This panel covers a robotic mower's lid and frames its controls. Lengths x count from the rear axle, heights z from the ground. The lid is flat at z 230; screws come up through it at x 152 and 240, ±69 mm, and x 338, ±62 mm, in collars 2.6 mm high. Leads pass into the chassis through a window in the lid, x 160 to 250, ±35 mm, where no water may get in. Room is needed for a 90 mm antenna at x 305, up to z 254.4, under a 126 mm cap; a 38 × 80 mm display from x 156; five keys at x 207, 17.5 mm apart; a stop bar from x 100 to 136, ±49 mm, which may get wet; and two rain pins at x 47. An outer cover surrounds the panel. Its opening runs from x 35 to 389, ±89 mm, with the underside of its front edge at about z 236, and it moves 8 mm fore and aft and 5 mm sideways. Display and antenna must survive hosing. Sun all day; 20,000 a year.

Only part of this panel has to be dry, so I draw the line between stop bar and display. A wall under the panel encloses x 143 to 358, the lid's window included, and presses on a gasket on the lid; the lid's collars fix the squeeze. The stop bar and the rain pins stay outside it, where the lid is closed and water can lie on it without harm.

A raised plinth stands in the cover's opening. Its sides lean inward by 22°, and its foot ends at x 380, which leaves about 10 mm at the nose. The cover's travel takes 8 mm of that, and 2 mm remain for moulding tolerances. With the foot at x 382 the travel would use up the whole gap, and the cover's front edge could strike the plinth in a hard bump. A lower apron runs on under the cover at the sides and the rear, and hides the gap there.

Keys and display share one sunken field for a bonded film, with a 15 mm well under each key. Round the antenna is a 94 mm opening, which the cap closes.

The panel is moulded in ASA, for the sun, with 2.5 mm walls. All openings face up or down, so the mould has no slides. Two short feet rest on the lid behind the stop bar.

The part in build123d (millimetres):

```python
"""Top panel."""

import math
from build123d import *

DRAFT = 1
LID_Z = 230
GASKET_GAP = 2.6
GASKET_COLLAR = 6.4
SMALL = (2.9, 2.3, 3.3, 6)
MEDIUM = (3.5, 2.8, 4, 7.2)
PANEL_Z, PANEL_WALL, PANEL_FOOT = 251, 2.5, 231
APRON, APRON_TOP = (28, 386, 93, 66, 74), [(0, 243), (160, 243.5), (400, 233)]
PLINTH, PLINTH_DRAFT, PLINTH_TOP = (59, 380, 85, 58, 70), 22, [(0, 251), (235, 251), (400, 246)]
DRY_ROOM, PANEL_SCREWS, PANEL_FEET = (143, 358, 62, 10, 61), [(152, 69), (240, 69), (338, 62)], [(88, 45)]
PUCK_X = 305
PUCK_R = 63
ANTENNA = (90, 24.4)
BEZEL, SCREEN = (139, 230, 56, 18, 27), (156, 194, 40, 1)
KEY_X, KEY_PITCH = 207, 17.5
KEY_WELL = 15
FILM_Z = PANEL_Z + 0.2
DISPLAY_Z = 236.2
DISPLAY_SCREWS = [(151, 46), (219, 46)]
STOP = (100, 136, 49, 26, 8)
RAIN, RAIN_Z, RAIN_PINS = (38, 55, 12, 3), 240, [(47, 3)]
BOARD = 1.6


def slope(degrees):
    return math.tan(math.radians(degrees))


def both_sides(points):
    return [(x, side * y, *rest) for x, y, *rest in points for side in (1, -1)]


def between(table, x):
    """The value at x of a table of (x, value), along straight lines."""
    for (x0, a), (x1, b) in zip(table, table[1:]):
        if x <= x1:
            break
    return a + (b - a) * (x - x0) / (x1 - x0)


def rounded(points, plane=Plane.XY):
    """A closed outline through (u, v) or (u, v, corner radius)."""
    corners, path = [Vector(p[0], p[1]) for p in points], []
    for k, point in enumerate(points):
        here, radius = corners[k], point[2] if len(point) > 2 else 0
        a, b = (corners[k - 1] - here).normalized(), (corners[(k + 1) % len(points)] - here).normalized()
        half = math.radians(a.get_angle(b)) / 2
        reach = radius / math.tan(half)
        path.append([here + a * reach, here + (a + b).normalized() * radius * (1 / math.sin(half) - 1), here + b * reach] if radius else [here])
    edges = []
    for corner, following in zip(path, [*path[1:], path[0]]):
        if len(corner) == 3:
            edges.append(Edge.make_three_point_arc(*map(plane.from_local_coords, corner)))
        if (corner[-1] - following[0]).length > 1e-6:
            edges.append(Edge.make_line(plane.from_local_coords(corner[-1]), plane.from_local_coords(following[0])))
    return Wire(edges)


def grown(points, by):
    """The same outline, wider all round."""
    corners, out = [Vector(p[0], p[1]) for p in points], []
    sense = math.copysign(1, sum(a.cross(b).Z for a, b in zip(corners, [*corners[1:], corners[0]])))
    for k, point in enumerate(points):
        a, b = (corners[k] - corners[k - 1]).normalized(), (corners[(k + 1) % len(points)] - corners[k]).normalized()
        moved = corners[k] + Vector(a.Y + b.Y, -a.X - b.X) * (sense * by / (1 + a.dot(b)))
        radius = point[2] if len(point) > 2 else 0
        out.append((moved.X, moved.Y, radius and max(radius + by * sense * math.copysign(1, a.cross(b).Z), 0.2)))
    return out


def pad(points, start, end, draft=DRAFT, plane=Plane.XY):
    """An outline drawn from start to end along the plane's normal; it narrows by its draft on the way."""
    if not draft:
        return Solid.extrude(Face(rounded(points, plane.offset(start))), plane.z_dir * (end - start))
    foot, head = rounded(points, plane.offset(start)), rounded(grown(points, -abs(end - start) * slope(draft)), plane.offset(end))
    sides = Shell.make_loft([foot, head], True).faces()
    flat = lambda face: Face(Wire.make_polygon([e @ 0 for e in face.outer_wire().order_edges()]))
    sides = [flat(face) if face.geom_type == GeomType.BSPLINE and face.is_planar else face for face in sides]
    return Solid(Shell([Face(foot), *sides, Face(head)])).fix()


def oblong(rear, front, half, radius=0, front_radius=None, y=0):
    front_radius = radius if front_radius is None else front_radius
    return [(rear, y - half, radius), (front, y - half, front_radius), (front, y + half, front_radius), (rear, y + half, radius)]


def across(profile, half=300):
    """A side profile (x, z) drawn through the whole width."""
    return pad(profile, -half, half, 0, Plane.XZ)


def pins(places, start, end, diameter, draft=0.6, plane=Plane.XY):
    """Bosses or holes with that diameter at start; they narrow by their draft towards end."""
    length, way = abs(end - start), plane.z_dir * math.copysign(1, end - start)
    seats = [Plane(plane.from_local_coords((u, v, start)), z_dir=way) for u, v, *_ in places]
    if not draft:
        return [Solid.make_cylinder(diameter / 2, length, seat) for seat in seats]
    return [Solid.make_cone(diameter / 2, diameter / 2 - length * slope(draft), length, seat) for seat in seats]


def pilots(places, mouth, end, screw, plane=Plane.XY):
    """Cored holes for thread-forming screws."""
    return pins(places, mouth, end, screw[1] + 0.1, 0.5, plane)


def rib(a, b, start, end, root=1.8, plane=Plane.XY):
    """A drafted rib from a to b."""
    side = Vector(a[1] - b[1], b[0] - a[0]).normalized() * (root / 2)
    return pad([(p[0] + side.X * k, p[1] + side.Y * k) for p, k in ((a, -1), (b, -1), (b, 1), (a, 1))], start, end, 0.6, plane)


def spun(profile, at=(0, 0)):
    """A profile (r, z) revolved about an upright axis."""
    return Solid.revolve(Face(rounded(profile, Plane.XZ.shift_origin((at[0], 0, 0)).offset(-at[1]))), 360, Axis((*at, 0), (0, 0, 1)))


def hollow(outline, start, end, wall, draft=0.6, plane=Plane.XY):
    """A drafted wall that stands at start."""
    return pad(outline, start, end, draft, plane) - pad(grown(outline, -wall), start, end, -draft, plane)


def edges_above(body, z):
    return [edge for edge in body.edges() if min(vertex.Z for vertex in edge.vertices()) > z]


def under(profile, lowered=0):
    """All that lies below a side profile."""
    return across([(profile[0][0], 200), (profile[-1][0], 200),
                   *((x, z - lowered, 300 * (0 < k < len(profile) - 1)) for k, (x, z) in enumerate(profile[::-1]))])


def plinth(inset=0):
    body = pad(grown(oblong(*PLINTH), -inset * 1.08), PANEL_FOOT, PANEL_Z + 2, PLINTH_DRAFT) & under(PLINTH_TOP, inset)
    rim = [edge for edge in edges_above(body, PANEL_FOOT + 5) if abs((edge @ 0.5).Y) + abs((edge @ 0.5).X - PLINTH_TOP[1][0]) > 20]
    return body if inset else body.fillet(2.5, rim)


KEYS = [(KEY_X, k * KEY_PITCH) for k in range(-2, 3)]
ROOF_Z, SEAL_Z = PANEL_Z - PANEL_WALL, LID_Z + GASKET_GAP
FASCIA = dict(thickness=0.175, outline=grown(oblong(*BEZEL), -3.3), window=grown(oblong(*SCREEN), 0.1))
PANE = dict(thickness=1, outline=oblong(*SCREEN))
PANE_Z = FILM_Z + FASCIA["thickness"] - PANE["thickness"]


def puck_blend():
    """The fillet in which the plinth runs up to the antenna cap."""
    (x0, z0), (x1, z1), r = *PLINTH_TOP[1:], PUCK_R + 0.1
    ring = spun([(r, -1), (r + 3.2, -1), (r + 3.2, -0.1), (r + 0.9, 0.3, 2), (r + 0.4, 1.5), (r + 0.05, 1.5)])
    return ring.moved(Pos(PUCK_X + 0.2, 0, between(PLINTH_TOP, PUCK_X)) * Rot(0, math.degrees(math.atan2(z0 - z1, x1 - x0)), 0))


with BuildPart() as inside:
    add([hollow(oblong(*DRY_ROOM), PANEL_Z, SEAL_Z, 2.2), *pins(both_sides(PANEL_SCREWS), PANEL_Z, SEAL_Z, GASKET_COLLAR + 3.8),
         *pins(both_sides(DISPLAY_SCREWS), PANEL_Z, DISPLAY_Z + BOARD, SMALL[3]),
         *(rib((x - 5, y), (x + 5, y), PANEL_Z, LID_Z, 2) for x, y in both_sides(PANEL_FEET))])
    add(under(PLINTH_TOP, 1), mode=Mode.INTERSECT)
with BuildPart() as panel:
    add([pad(oblong(*APRON), PANEL_FOOT - 2, PANEL_Z) & under(APRON_TOP), plinth(), puck_blend()])
    add([under(APRON_TOP, PANEL_WALL), plinth(PANEL_WALL)], mode=Mode.SUBTRACT)
    add([*inside.part.solids(), pad(oblong(*BEZEL), PANEL_Z - 1, PANEL_Z + 1.2, 25), pad(grown(oblong(*RAIN), 2.2), RAIN_Z + 2, RAIN_Z - PANEL_WALL),
         pins([(PUCK_X, 0)], PANEL_Z - 4.5, PANEL_Z + 1, ANTENNA[0] + 9)[0] - under(PLINTH_TOP, 1)])
    add([pad(grown(oblong(*BEZEL), -3), FILM_Z, PANEL_Z + 2, 0), pad(grown(oblong(*SCREEN), -2), ROOF_Z - 1, PANEL_Z + 2, 0),
         pad(grown(oblong(*SCREEN), 0.15), PANE_Z, PANEL_Z + 2, 0),
         *pins(KEYS, ROOF_Z - 1, PANEL_Z + 2, KEY_WELL, 0), pad(grown(oblong(*STOP), 0.3), ROOF_Z - 1, PANEL_Z + 2, 0),
         *pins([(PUCK_X, 0)], PANEL_Z - 8, PANEL_Z + 2, ANTENNA[0] + 4, -DRAFT), pad(oblong(*RAIN), RAIN_Z, RAIN_Z + 5, -10),
         *pins(both_sides(RAIN_PINS), RAIN_Z - 4, RAIN_Z + 1, 2.6, 0), *pilots(both_sides(DISPLAY_SCREWS), DISPLAY_Z, ROOF_Z + 0.7, SMALL),
         *(pilots([(x, y)], SEAL_Z, between(PLINTH_TOP, x) - PANEL_WALL - 0.2, MEDIUM)[0] for x, y in both_sides(PANEL_SCREWS))], mode=Mode.SUBTRACT)

result = panel.part
```
